A servo joint is bolted to the robot by this bracket, which grips the servo's case on its front and rear faces, the two that the output axis passes through. 20,000 are needed a year.

Measured from the output axis along the case:
- The faces are 40.5 mm apart, and the case ends at 30.3 mm.
- Pilot holes for 2 mm screws: front face (20.4, ±7) and (27.4, 0); rear face (12.9, ±7.5) and (27.9, ±7.5).
- Round bosses, Ø15 in front and Ø15.6 behind, stand on the axis. Ø20 discs turn above them, 3.8 mm off the front face and 2.7 mm off the rear.
- The robot's frame takes four M3 screws on a 10 mm square, on a face across the case's end, at most 42 mm from the axis. Nuts or heads must fit behind that face.
- Stall puts 3.43 N·m about the output axis into the bracket.
- Indoor use; the price must stay low.

The case is held on two opposite faces and the frame lies across its end, which makes a U. Stamped and bent 5052-H32 strip, 20 × 2 mm, is the cheap way to it at 20,000 a year; it is tumbled and anodised.

Both legs are screwed to the case, so each passes about half the torque to the web's middle: 1715 / (0.312 × 20 × 2²) = 69 MPa in shear, under the sheet's 112 or so.

The web's outside lies 37.4 mm from the axis. That leaves 5.1 mm to the case, enough for an M3 nut. The legs end 10.4 mm from the axis, clear of the bosses and outside the discs' edge. One end is round and the other square, each with Ø2.2 holes to suit its face. The round end's fourth hole, at (13.4, 0), has no pilot hole under it and stays empty: a screw there would run into the gearbox. The bends have a 2 mm inside radius, one sheet thickness.

CAD program (FreeCAD, mm):

```python
"""Short bracket.

X runs from the output axis along the case, Z along that axis: the case's front face lies at Z = 12.7, its rear face at Z = -27.8.
"""

import FreeCAD as App
import Part
from FreeCAD import Vector

GEAR_COVER_H, MIDDLE_H, REAR_COVER_H = 12.7, 16.6, 11.2
REAR_SEAM = -MIDDLE_H
REAR_FACE = REAR_SEAM - REAR_COVER_H
CASE_SCREW_PITCH = (35.2, 15)
M2_CLEAR = 2.2
SHEET, STRIP_W = 2, 20
BEND_R = 2
SHORT_REACH = 37.4
LEG_HOLE_D = 8
WEB_HOLE_D = 6
WEB_GRID = 10
M3_CLEAR = 3.2  # ISO 273, fine series
SCREW_CIRCLE, SHORT_LEG_X, SQUARE_LEG_R = 14, 20.4, 2
ROUND_LEG_HOLES = [(SHORT_LEG_X + SCREW_CIRCLE / 2 * i, SCREW_CIRCLE / 2 * j) for i, j in ((0, 1), (1, 0), (0, -1), (-1, 0))]
SQUARE_LEG_HOLES = [(SHORT_LEG_X + i * CASE_SCREW_PITCH[1] / 2, j * CASE_SCREW_PITCH[1] / 2) for i in (-1, 1) for j in (-1, 1)]


def rounded_block(reach, low, high, radius):
    """Block from X = 0 to reach, as wide as the strip, its two edges along Y at X = reach rounded."""
    block = Part.makeBox(reach, STRIP_W, high - low, Vector(0, -STRIP_W / 2, low))
    edges = [e for e in block.Edges if abs(e.CenterOfMass.x - reach) < 1e-4 and abs(e.CenterOfMass.y) < 1e-4]
    return block.makeFillet(radius, edges)


def u_strip(reach, low, high):
    """Strip bent to a U, open toward -X: the web's outside at X = reach, the legs' outsides at Z = low and high."""
    outside = rounded_block(reach, low, high, BEND_R + SHEET)
    inside = rounded_block(reach - SHEET, low + SHEET, high - SHEET, BEND_R)
    return outside.cut(inside)


def web_holes(reach, middle, columns):
    """The middle hole, and round it those for the screws of the robot's frame."""
    x = reach - SHEET
    holes = [Part.makeCylinder(WEB_HOLE_D / 2, SHEET, Vector(x, 0, middle), Vector(1, 0, 0))]
    for i in (-0.5, 0.5):
        for j in range(columns):
            position = Vector(x, i * WEB_GRID, middle + (j - (columns - 1) / 2) * WEB_GRID)
            holes.append(Part.makeCylinder(M3_CLEAR / 2, SHEET, position, Vector(1, 0, 0)))
    return holes


def leg_holes(screw_holes, bottom, top):
    """The leg's large hole and its screw holes."""
    holes = [Part.makeCylinder(LEG_HOLE_D / 2, top - bottom, Vector(SHORT_LEG_X, 0, bottom))]
    for x, y in screw_holes:
        holes.append(Part.makeCylinder(M2_CLEAR / 2, top - bottom, Vector(x, y, bottom)))
    return holes


low, high = REAR_FACE - SHEET, GEAR_COVER_H + SHEET
middle = (low + high) / 2
strip, holes = u_strip(SHORT_REACH, low, high), web_holes(SHORT_REACH, middle, 2)

# the round leg, on the front face
half_w = STRIP_W / 2
end_x = SHORT_LEG_X + SHORT_REACH
upper_start = Vector(SHORT_LEG_X, half_w, middle)
lower_start = Vector(SHORT_LEG_X, -half_w, middle)
upper_end = Vector(end_x, half_w, middle)
lower_end = Vector(end_x, -half_w, middle)
outline = Part.Wire([
    Part.Arc(upper_start, Vector(SHORT_LEG_X - half_w, 0, middle), lower_start).toShape(),
    Part.LineSegment(lower_start, lower_end).toShape(),
    Part.LineSegment(lower_end, upper_end).toShape(),
    Part.LineSegment(upper_end, upper_start).toShape(),
])
round_leg = Part.Face(outline).extrude(Vector(0, 0, high - middle))
holes += leg_holes(ROUND_LEG_HOLES, middle, high)

# the square leg, on the rear face
start_x = SHORT_LEG_X - half_w
square_leg = Part.makeBox(end_x - start_x, STRIP_W, middle - low, Vector(start_x, -half_w, low))
corners = [
    e for e in square_leg.Edges
    if abs(e.CenterOfMass.x - start_x) < 1e-4 and abs(abs(e.CenterOfMass.y) - half_w) < 1e-4
]
square_leg = square_leg.makeFillet(SQUARE_LEG_R, corners)
holes += leg_holes(SQUARE_LEG_HOLES, low, middle)

bracket = round_leg.fuse(square_leg).removeSplitter().common(strip)
bracket = bracket.cut(holes).removeSplitter()

result = bracket
Part.show(result)
```
